The encoder end of a servo motor needs a lid against dust and knocks. Take the rear bell's flat back as datum, with x and y from the shaft axis, in mm.

Electronics and wires below the lid reach 16.5 high, and a cable clamp reaches radius 40.8 at 160 degrees. The lid may stand up to 29 high and must stay inside the bell's 86.9 square. A tongue on the bell, 1.6 high, follows the inside of the lid's 2 thick wall with 0.15 play; it centres the lid and keeps dust from the joint. M3 screws go into seats 3.95 high at (37.5, 0), (-37.5, 0), (0, -37.5) and (8.8, 28.8). Four other screw heads, 5.6 across, sit at radius 42.1 and 25, 115, 205 and 295 degrees; they must stay reachable with the lid on.

The cable, 14.4 wide and 10 thick, leaves at (-21.5, 26.2), 8.4 high, heading 75 degrees. Its rubber bush needs a 2 thick wall with an opening 16.4 wide, from the datum up to 14.6. The case reaches 85 °C. Plan for 12,000 a year, in a mould that opens straight.

PBT with 30% glass keeps its shape at 85 °C, and the V0 grade suits a lid over live terminals. Moulding gives the whole form in one shot, with 2 mm walls and 1.5 degrees of draft.

The lid is 19 mm high, which leaves 17 mm inside for contents of 16.5. Its outline is an 86.8 mm circle with a flat. It is scalloped round three of the bell's screws, and a recess keeps it off the fourth. That recess also gives the cable a flat wall to leave through.

The fourth screw, at 115 degrees, can't be reached with a screwdriver while the lid is on: the middle of the cable passes within 0.5 mm of the screw's axis, and the cable is too thick to bend clear so near the wall. The motor's designer is therefore asked to give that screw a hexagon head, 5.5 mm across flats and 2 mm high. The cable's underside is 8.4 - 5 = 3.4 mm above the bell, so an open spanner up to 3 mm thick goes in under it from the side, and the recess leaves it room to swing: its nearest wall is 9 mm from the screw's axis. The screw is tightened and slackened that way; to draw it right out, the lid and the cable come off first.

The bush's opening runs right down to the rim, so it forms without a slide and lets the lid come down over the bush. Each cover screw sits in a pocket that is open to the side and the back, which the mould can also draw straight. The plastic under the head is 2.3 mm thick and ends 0.05 mm above its seat, so the rim closes first. The screws are only lightly tightened, or the plastic would creep.

The part in CadQuery (millimetres):

```python
"""Cover."""

import math
import cadquery as cq

BELL_BACK = 71
COVER_BACK = 90
COVER_H = COVER_BACK - BELL_BACK
DRAFT = 1.5
LEAD_IN = 0.5
BODY_SCREW_R = 42.1
BODY_SCREW_ANGLE = 25
M3_CLEAR = 3.4
COVER_D, COVER_WALL, COVER_FLAT, COVER_EDGE = 86.8, 2, 34.8, 0.8
SCALLOP_R, SCALLOP_EDGE, FLAT_EDGE, RECESS_EDGE = 5.7, 3, 6, 1.5
POCKET_W = 7.5
POCKET_FLOOR = 6.3
POCKET_EDGE = 1
COVER_BOSS_H = 4
COVER_SCREW_R = 37.5
COVER_SCREWS = [(COVER_SCREW_R, 0, 0), (8.8, 28.8, 90),
                (-COVER_SCREW_R, 0, 180), (0, -COVER_SCREW_R, 270)]  # x, y, way the pocket opens
EXIT_TURN, RECESS_WALL, RECESS_FLOOR, EXIT_X, EXIT_H = -15, -18, 19.7, -27.5, 8.4
GROMMET_W = 16.4
GROMMET_TOP = 6.2
GROMMET_CORNER = 5.5


def polar(r, angle):
    return r * math.cos(math.radians(angle)), r * math.sin(math.radians(angle))


TURN = cq.Location((0, 0, 0), (0, 0, 1), EXIT_TURN)
EXIT = cq.Plane(TURN * cq.Location(
    cq.Plane(origin=(EXIT_X, RECESS_FLOOR, EXIT_H), xDir=(1, 0, 0), normal=(0, 1, 0))))


def turned(x, y):
    """A point of the recess, which is turned about the cover's axis."""
    return (TURN * cq.Location((x, y, 0))).toTuple()[0][:2]


def cover_outline(inset, drop=0):
    """Round, with a flat top, a scallop at three body screws, and the pigtail's recess at the fourth.

    drop is how far the draft has drawn the outline in."""
    blend = max(SCALLOP_EDGE - inset, 0.5) - drop
    inset = inset + drop
    r, flat = COVER_D / 2 - inset, COVER_FLAT - inset
    wall, floor = RECESS_WALL + inset, RECESS_FLOOR - inset
    scallop = SCALLOP_R + inset
    angles = [BODY_SCREW_ANGLE + 90 * k for k in (0, 2, 3)]

    sketch = (
        cq.Sketch()
        .circle(r)
        .push([(0, flat + COVER_D / 2)])
        .rect(COVER_D, COVER_D, mode="s")
        .reset()
        .push([turned(wall - COVER_D / 2, floor + COVER_D / 2)])
        .rect(COVER_D, COVER_D, angle=EXIT_TURN, mode="s")
        .reset()
        .push([polar(BODY_SCREW_R, a) for a in angles])
        .circle(scallop, mode="s")
        .reset()
        .clean()
    )

    corner = turned(wall, floor)
    corners = [
        ((math.sqrt(r**2 - flat**2), flat), FLAT_EDGE - inset),
        (corner, 0.5 + inset),
        ((corner[0], flat), RECESS_EDGE - drop),
        (turned(-math.sqrt(r**2 - floor**2), floor), blend),
    ]
    half = math.degrees(math.acos((r**2 + BODY_SCREW_R**2 - scallop**2) / (2 * r * BODY_SCREW_R)))
    for a in angles:
        corners += [(polar(r, a - half), blend), (polar(r, a + half), blend)]
    for (x, y), radius in corners:
        sketch = sketch.vertices(cq.selectors.NearestToPointSelector((x, y, 0))).fillet(radius).reset()
    return sketch


def drafted(inset, height):
    """The outline raised to height, its walls leaning in by the draft."""
    top = cover_outline(inset, height * math.tan(math.radians(DRAFT)))
    return (
        cq.Workplane("XY")
        .placeSketch(cover_outline(inset), top.moved(cq.Location(cq.Vector(0, 0, height))))
        .loft(ruled=True)
    )


def screw_pockets(grow, floor):
    """A drafted U at each cover screw, open to the rim and to the back."""
    w = POCKET_W + 2 * grow
    pockets = cq.Workplane("XY")
    for x, y, way in COVER_SCREWS:
        pockets = pockets.add(
            cq.Workplane("XY", origin=(x, y, COVER_H))
            .transformed(rotate=(0, 0, way))
            .center(w / 2, 0)
            .slot2D(2 * w, w)
            .extrude(-(COVER_H - floor), taper=1)
        )
    return pockets.combine()


def at_pocket_mouth(edge):
    """The upright edges where a pocket's sides meet the rim."""
    c = edge.Center()
    return (
        abs(c.z - (POCKET_FLOOR + COVER_H) / 2) < 0.5
        and min(math.hypot(c.x - x, c.y - y) for x, y, _ in COVER_SCREWS) > POCKET_W / 2 + 1
    )


def cover_skin():
    return (
        drafted(0, COVER_H)
        .cut(screw_pockets(0, POCKET_FLOOR))
        .edges()
        .filter(at_pocket_mouth)
        .fillet(POCKET_EDGE)
        .faces(">Z")
        .edges()
        .fillet(COVER_EDGE)
    )


def cover_room():
    """The hollow, and the grommet's slot, which opens toward the bell with a lead-in."""
    w, top = GROMMET_W / 2, -GROMMET_TOP
    room = (
        drafted(COVER_WALL, COVER_H - COVER_WALL)
        .faces(">Z")
        .edges()
        .fillet(0.5)
        .cut(screw_pockets(COVER_WALL, COVER_BOSS_H))
    )
    side = [(w + LEAD_IN, EXIT_H), (w + 0.1, EXIT_H - 1), (w, top)]
    points = side[::-1] + [(-x, y) for x, y in side]
    profile = cq.Sketch().polygon(points + points[:1]).vertices("<Y").fillet(GROMMET_CORNER)
    slot = (
        cq.Workplane(EXIT)
        .workplane(offset=-COVER_WALL / 2)
        .placeSketch(profile)
        .extrude(COVER_WALL, both=True)
    )
    return room.union(slot)


screw_holes = (
    cq.Workplane("XY", origin=(0, 0, COVER_BOSS_H))
    .pushPoints([(x, y) for x, y, _ in COVER_SCREWS])
    .circle(M3_CLEAR / 2)
    .extrude(POCKET_FLOOR - COVER_BOSS_H)
)

result = cover_skin().cut(cover_room()).cut(screw_holes)
```
